Two decks of a light quadcopter are held apart by posts at the nose and tail.

- Distance between the deck faces: 25 mm.
- An M3 screw enters each end on the axis, by up to 5.4 mm. The deck holes are 3.2 mm.
- At the tail, a soft sleeve is pushed down over the post from above. It must stay in place in flight without glue.
- The load is light: a share of the 27 N with which the battery presses on the upper deck, plus knocks in crashes.
- Used outdoors in damp; every gram counts.
- Quantity: 1,200 a year.

I turn the post from 6061 aluminium and anodise it. It weighs about 0.9 g; the same post in steel would weigh 2.6 g, and the load doesn't call for it.

The length is 25 mm. A 2.5 mm bore runs right through, with an M3 thread 7 mm deep in each end. That leaves 1.6 mm beyond the longest screw, so no screw bottoms before it clamps.

Each end has a collar 5.5 mm in diameter and 4.5 mm long, which gives the deck a flat seat round the 3.2 mm hole. Between the collars the post narrows to 4.6 mm. A soft sleeve stretches over the upper collar and closes on the waist, and the shoulder then keeps it from creeping upward. The 0.3 mm chamfer at the end leads it onto the upper collar, and the lower 1 mm ramp lets its foot slide over the lower collar without tearing. At the inner end of the threads the waist still has 0.8 mm of wall. Both ends are alike, so the post can't be fitted upside down.

CAD program (CadQuery, mm):

```python
"""Long standoff."""

import cadquery as cq

ARM_T = 5
SMALL_T = 2  # plate that clamps the arms: arm, plate and a short post together are as high as this post
SHORT_STANDOFF = 18
LONG_STANDOFF = SHORT_STANDOFF + SMALL_T + ARM_T
COLLAR_D, COLLAR_L = 5.5, 4.5
WAIST_D, WAIST_RAMP = 4.6, 1
THREAD_D, THREAD_PITCH, THREAD_DEPTH = 3, 0.5, 7
EDGE_BREAK = 0.3

length = LONG_STANDOFF

collar, waist, thread, core = COLLAR_D / 2, WAIST_D / 2, THREAD_D / 2, (THREAD_D - THREAD_PITCH) / 2
half = [(core, THREAD_DEPTH), (thread, THREAD_DEPTH), (thread, 0), (collar - EDGE_BREAK, 0), (collar, EDGE_BREAK),
        (collar, COLLAR_L), (waist, COLLAR_L + WAIST_RAMP)]
standoff = (
    cq.Workplane("XZ")
    .polyline(half + [(r, length - z) for r, z in half[::-1]])
    .close()
    .revolve(360, (0, 0), (0, 1))
)

result = standoff
```
